- Lets a suction cup give way by 8 mm when a robot sets it down on goods of uneven height.
- Guide: a reamed 10 mm hole, 42 deep, in an aluminium tube. The tube's end face is z = 0, outward positive. A fixed 3 mm pin crosses the hole at z = -22, and an air vent at z = -41.5 must stay open.
- Return spring: 13 mm outside, 11 inside, resting on the tube's end. It needs 16 mm of length with the cup out.
- Cup: G1/8 male thread 7.5 long, sealed by a flat ring 14 across.
- The vacuum (0.8 bar) comes by a small hose on an M3 barb, from another barb in the tube's side at z = -60, square to the pin. The hose must not be wound round the tube.
- Side load: 200 N at z = 33.
- Thousands of strokes a day, without oiling.
- Make 500 a year.

The part is a slide and a cup holder in one. The rod is 9.94 mm, which gives 0.06 mm of play in the guide, and reaches 32 mm in when the cup is out. Pushed home, it ends at z = -40, short of the vent.

A slot 3.2 mm wide, with 8 mm between its end centres, runs over the fixed pin. It sets both ends of the stroke and keeps the plunger from turning, so the small hose stays in line.

The side load gives 200 N × 33 mm = 6.6 N m at the guide's mouth, or 68 MPa. Even if all of it reached the slot, where 49 mm³ remain, that would be 135 MPa. Stainless 303 has around 240, cuts freely, and has no coating to wear off. How the aluminium guide wears against it is to be tested.

The head is 20 mm across and 16 long. Its shoulder takes the spring, its end the G1/8 thread. A 5 mm hole leads from there to the M3 port in the side, so no vacuum enters the rod. Turning does nearly all of it; the slot and the port are milled and drilled.

The model, in build123d:

```python
"""Plunger, with the cup out. z runs outward as in the brief, but the tube's end face lies at z = 240 here."""

import math
from typing import NamedTuple
from build123d import *

LEAD_IN = 0.5  # chamfer of bores and spigots
PLAY = 0.03  # off the rod's radius, so that it slides in the guide
DRILL_POINT = 140
PITCH = {3: 0.5, 4: 0.7, 5: 0.8, 6: 1, 8: 1.25, 10: 1.5, 12: 1.75}  # ISO 261 coarse
G18, G18_PITCH = 9.73, 0.907  # ISO 228 G1/8


def up(z, x=0, y=0):
    return Plane((x, y, z), (1, 0, 0), (0, 0, 1))


def right(y, x=0, z=0):
    return Plane((x, y, z), (1, 0, 0), (0, -1, 0))


def front(x, y=0, z=0):
    return Plane((x, y, z), (0, 1, 0), (1, 0, 0))


class Holes(NamedTuple):
    """A pattern of holes. The plane's z points out of the metal; a seat is sunk down to the plane from `above`."""
    plane: Plane
    spots: list
    d: float
    depth: float
    kind: str = "through"  # or blind, tapped, tapped through, reamed, reamed through
    seat: float = 0
    above: float = 0
    fine: float = 0  # pitch, where it isn't the coarse one
    angle: float = DRILL_POINT

    @property
    def pitch(self):
        return self.fine or PITCH[self.d]

    @property
    def drill(self):
        return round(self.d - (self.pitch - 0.01 if "tapped" in self.kind else 0.2 * ("reamed" in self.kind)), 1)

    @property
    def drilled(self):
        return self.depth + (2.5 * self.pitch if self.kind == "tapped" else 1.5 * (self.kind == "reamed"))

    @property
    def point(self):
        return self.drill / 2 / math.tan(math.radians(self.angle / 2))

    def places(self, lift=0):
        return [self.plane.location * Pos(x, y, lift) for x, y in self.spots]


GUIDE = 10
STROKE = 8
STOP_PIN = 3
ROD_TOP, HOLDER_Z, HOLDER, STOP_PIN_Z = 208, (256, 272), 20, 218
PLUNGER_PROFILE = [(0, ROD_TOP), (GUIDE / 2 - PLAY, ROD_TOP, -LEAD_IN), (GUIDE / 2 - PLAY, HOLDER_Z[0]), (HOLDER / 2, HOLDER_Z[0]), (HOLDER / 2, HOLDER_Z[1], -LEAD_IN), (0, HOLDER_Z[1])]
PLUNGER_SLOT = STOP_PIN + 0.2
CUP_THREAD = Holes(up(HOLDER_Z[1]), [(0, 0)], G18, 8, "tapped", fine=G18_PITCH)
CUP_WAY = Holes(up(HOLDER_Z[1]), [(0, 0)], 5, 14, "blind")
PLUNGER_PORT = Holes(right(0.6 - HOLDER / 2, 0, HOLDER_Z[0] + 3.5), [(0, 0)], 3, 7.5, "tapped through", 6, 1)


def broken(points):
    """Corners (x, y, -c) become chamfers of c; the rest stay."""
    out = []
    for k, p in enumerate(points):
        if len(p) > 2 and p[2] < 0:
            for q in (points[k - 1], points[(k + 1) % len(points)]):
                f = -p[2] / math.dist(p[:2], q[:2])
                out.append((p[0] + f * (q[0] - p[0]), p[1] + f * (q[1] - p[1])))
        else:
            out.append(p)
    return out


def outline(points, plane=Plane.XY):
    """A face through corners (x, y), (x, y, radius) or (x, y, -chamfer)."""
    points = broken(points)
    with BuildSketch(mode=Mode.PRIVATE) as sketch:
        Polygon(*[p[:2] for p in points], align=None)
        for x, y, radius in (p for p in points if len(p) > 2):
            fillet(sketch.vertices().sort_by_distance((x, y, 0))[0], radius)
    return plane * sketch.face()


def turn(points, plane=Plane.XY, mode=Mode.ADD):
    """Revolves a half section of (radius, z) about the plane's z."""
    revolve(outline(points, Plane(plane.origin, plane.x_dir, -plane.y_dir)), Axis(plane.origin, plane.z_dir), mode=mode)


def drill(*patterns):
    for holes in patterns:
        top = [(0, holes.above), ((holes.seat or holes.d) / 2, holes.above)] + [(holes.seat / 2, 0), (holes.d / 2, 0)] * bool(holes.seat)
        pilot = [(holes.drill / 2, -holes.depth), (holes.drill / 2, -holes.drilled)] * (holes.kind in ("tapped", "reamed"))
        tip = (0, -holes.depth) if "through" in holes.kind else (0, -holes.drilled - holes.point)
        tool = Solid.revolve(outline([*top, (holes.d / 2, -holes.depth), *pilot, tip], Plane.XZ), 360, Axis.Z)
        add([place * tool for place in holes.places()], mode=Mode.SUBTRACT)


def lift(frame, z):
    return frame * Pos(0, 0, z)


with BuildPart() as plunger:
    turn(PLUNGER_PROFILE)
    with BuildSketch(front(0, 0, STOP_PIN_Z + STROKE / 2)):
        SlotCenterToCenter(STROKE, PLUNGER_SLOT, rotation=90)
    extrude(amount=GUIDE, both=True, mode=Mode.SUBTRACT)
    drill(CUP_THREAD, CUP_WAY, PLUNGER_PORT)

result = plunger.part
```
